The free edge of an inward-opening framed door holds its lock and handles. Heights are from the step, depths from the rails' shoulders.

- Rails 56 mm thick bring central tenons, 18 thick and 70 long, at 37–87, 117–167, 807–882 and 1,815–1,890 mm. Haunches 14.5 long fill 87–117, 882–897 and 1,890–1,930 mm.
- The door spans 12–1,930 mm. Its inner edge is 115 mm deep, 4 mm from the jamb and 934 mm from the hinge axis, which lies 8 mm beyond the inner face. Swelling adds 2.3 mm.
- Lock: spindle at 1,030 mm, 65 mm behind a forend 235 x 20 x 3 with round ends. The case is 15 thick, from 40 above the spindle to 125 below, and reaches 26 behind it.
- A 17/10/33 mm profile cylinder sits 90 below the spindle.
- Handle bushes are 18 mm, with 24 mm flanges; the necks are 21 mm.
- A sill seal's 4 x 6 mm groove crosses the foot, 12 mm outside mid-thickness.
- Loads: 1,000 N push at the lock, 270 N on the handle.
- Outdoors, 120 a year.

A square edge would swing past the jamb with only 1.9 mm to spare, less than the 2.3 mm of swelling. The edge is therefore bevelled by 3 degrees toward the outside, which brings the clearance to about 4 mm.

The stile is spruce, sawn with its bevel and routed on both edges and the outer face. Mortises go 72 mm deep, with drilled corners for square tenons.

The lock's pocket is 17 mm wide, which leaves 19.5 mm cheeks to carry the push, and 93 mm deep, which leaves 22 mm behind it. It starts about 12 mm above the middle rail's tenon mortise.

The bushes press into a 17.9 mm bore. Outside, a 25 mm counterbore, 3 mm deep, takes the flange and the handle's neck. The cylinder's hole follows its profile with 0.5 mm of play, behind a wider mouth 12 mm deep. A drip groove runs outside the seal's groove at the foot.

The model, in FreeCAD:

```python
"""Lock stile."""

import FreeCAD as App
import Part
from FreeCAD import Vector
from math import radians, tan

CLEAR_W, CLEAR_H = 900, 1915
OVERLAP = 15
KERF_W = 4
KERF_D = 6
LEAF_T = 56
FLOOR_GAP = 12
STILE_W = 115
TOP_RAIL_W, LOCK_RAIL_W, BOTTOM_RAIL_W = 115, 120, 170
LOCK_RAIL_Z = 792
EASE = 2  # rounded edges, which meet as a groove at each joint
BEVEL = 3  # degrees on the lock edge, so that its outer corner swings clear of the jamb
DRIP_Y, SWEEP_Y = -20, -12  # kerfs under the leaf: a drip, and the sill seal's seat
TENON_T, GLUE_GAP, END_GAP = 18, 0.1, 2
TENON_L = 70
TENON_W = 75
TWIN_W, TWIN_Z = 50, (25, 105)  # the wide bottom rail has two tenons an end, with a haunch between
GROOVE_D = 15
COVER = 15  # a shoulder beside each tongue keeps water out of its mortise
PILOT_D, PILOT_L, LET_IN_PLAY = 3, 26, 0.5  # for the fittings and their screws
RELIEF_D, RELIEF_IN = 10, 3  # drilled corners let a square tenon into a routed mortise
LEVER_Z, BACKSET, CENTRES = 1030, 65, 90
CASE_Z = (-125, 40)
FOREND_L, FOREND_W, FOREND_T, FOREND_PITCH = 235, 20, 3, 210
FOREND_SINK = 1  # brings the forend down to the bevelled edge
POCKET_W, POCKET_D = 17, 93
CYLINDER_D = 17
CYLINDER_WEB = 10
CYLINDER_H = 33
KEYHOLE_D, KEYHOLE_Z = 23, (-92, -110)
MOUTH_L, HOLE_PLAY = 12, 0.5  # behind its mouth the hole closes in on the cylinder
NECK_HOLE_D = 25
BUSH_SEAT_D, BUSH_SINK = 17.9, 3  # the outer one lies at the bottom of the neck's hole
FACE = LEAF_T / 2
LEAF_TOP = CLEAR_H + OVERLAP
EDGE_X = CLEAR_W / 2 + OVERLAP
RAIL_L = 2 * (EDGE_X - STILE_W)
TOP_RAIL_Z = LEAF_TOP - TOP_RAIL_W
SLOT_W = TENON_T + 2 * GLUE_GAP
BEVEL_DROP = LEAF_T * tan(radians(BEVEL))
FOREND_X, CASE_MID, CASE_H = EDGE_X - FOREND_SINK, sum(CASE_Z) / 2, CASE_Z[1] - CASE_Z[0]
LOCK_X = FOREND_X - BACKSET
CYLINDER_DROP = CYLINDER_H - (CYLINDER_D + CYLINDER_WEB) / 2
FOREND_HOLES = (CASE_MID - FOREND_PITCH / 2, CASE_MID + FOREND_PITCH / 2)
TOP_RAIL = (TOP_RAIL_W, (0, TOP_RAIL_W), [(0, TENON_W)])
LOCK_RAIL = (LOCK_RAIL_W, (COVER, LOCK_RAIL_W - COVER), [(COVER, COVER + TENON_W)])
BOTTOM_RAIL = (BOTTOM_RAIL_W, (TWIN_Z[0], TWIN_Z[1] + TWIN_W), [(z, z + TWIN_W) for z in TWIN_Z])
RAILS = ((FLOOR_GAP, BOTTOM_RAIL), (LOCK_RAIL_Z, LOCK_RAIL), (TOP_RAIL_Z, TOP_RAIL))
STILE_GROOVES = (*((z + rail[1][0] - GLUE_GAP, z + rail[1][1] + GLUE_GAP) for z, rail in RAILS[:2]), (TOP_RAIL_Z - GLUE_GAP, LEAF_TOP + RELIEF_D))
STILE_MORTISES = tuple((z + a - GLUE_GAP, z + b + GLUE_GAP) for z, rail in RAILS for a, b in rail[2])


def mortise(start, end, depth):
    """The room of a mortise or groove along X, down from z = 0."""
    room = Part.makeBox(end - start, SLOT_W, depth, Vector(start, -SLOT_W / 2, -depth))
    y = SLOT_W / 2 - RELIEF_IN
    reliefs = [
        Part.makeCylinder(RELIEF_D / 2, depth, Vector(x, side * y, -depth))
        for x in (start + RELIEF_IN, end - RELIEF_IN)
        for side in (-1, 1)
    ]
    return room.multiFuse(reliefs)


def slot(centre, length, width, depth):
    """A round-ended slot along X, sunk from its centre by the vector depth."""
    run = Vector((length - width) / 2, 0, 0)
    tip = Vector(width / 2, 0, 0)
    side = Vector(depth).normalize().cross(tip)
    a, b = centre - run, centre + run
    outline = [
        Part.LineSegment(a + side, b + side),
        Part.Arc(b + side, b + tip, b - side),
        Part.LineSegment(b - side, a - side),
        Part.Arc(a - side, a - tip, a + side),
    ]
    return Part.Face(Part.Wire([curve.toShape() for curve in outline])).extrude(depth)


def stile_outline(drop):
    """The stile's section in Y and Z; toward -Y its outer edge is bevelled back by drop."""
    return [(-FACE, 0), (-FACE, drop - STILE_W), (FACE, -STILE_W), (FACE, 0)]


def stile(hand, drop):
    """X is the height over the step; the mortised edge lies on z = 0, and the house on that hand of Y."""
    points = [Vector(FLOOR_GAP, y, z) for y, z in stile_outline(drop)]
    section = Part.Face(Part.makePolygon(points + points[:1]))
    body = section.extrude(Vector(LEAF_TOP - FLOOR_GAP, 0, 0))
    body = body.makeFillet(EASE, [e for e in body.Edges if e.BoundBox.XLength > 1])
    for span in STILE_GROOVES:
        body = body.cut(mortise(*span, GROOVE_D))
    for span in STILE_MORTISES:
        body = body.cut(mortise(*span, TENON_L + END_GAP))
    for y in (DRIP_Y, SWEEP_Y):
        body = body.cut(Part.makeBox(KERF_D, KERF_W, STILE_W, Vector(FLOOR_GAP, hand * y - KERF_W / 2, -STILE_W)))
    return body


edge = Vector(LEVER_Z, 0, -STILE_W)
outside = Vector(LEVER_Z, -FACE, RAIL_L / 2 - LOCK_X)
inward = Vector(0, 1, 0)

part = stile(1, BEVEL_DROP)
for length, width, depth in ((FOREND_L + LET_IN_PLAY, FOREND_W + LET_IN_PLAY, FOREND_T + FOREND_SINK), (CASE_H + POCKET_W, POCKET_W, POCKET_D)):
    part = part.cut(slot(edge + Vector(CASE_MID, 0, 0), length, width, Vector(0, 0, depth)))
for z in FOREND_HOLES:
    part = part.cut(Part.makeCylinder(PILOT_D / 2, PILOT_L, edge + Vector(z, 0, 0)))

# the bare hole for the lever's neck, and the seat of the bushes
part = part.cut(Part.makeCylinder(BUSH_SEAT_D / 2, LEAF_T, outside, inward))
part = part.cut(Part.makeCylinder(NECK_HOLE_D / 2, BUSH_SINK, outside, inward))

# the bare mouth for the cylinder
for z in KEYHOLE_Z:
    part = part.cut(Part.makeCylinder(KEYHOLE_D / 2, MOUTH_L, outside + Vector(z, 0, 0), inward))

web = CYLINDER_WEB + 2 * HOLE_PLAY
part = part.cut(Part.makeCylinder(CYLINDER_D / 2 + HOLE_PLAY, LEAF_T, outside + Vector(-CENTRES, 0, 0), inward))
part = part.cut(slot(outside + Vector(-CENTRES - CYLINDER_DROP / 2, 0, 0), CYLINDER_DROP + web, web, inward * LEAF_T))

result = part.removeSplitter()
Part.show(result)
```
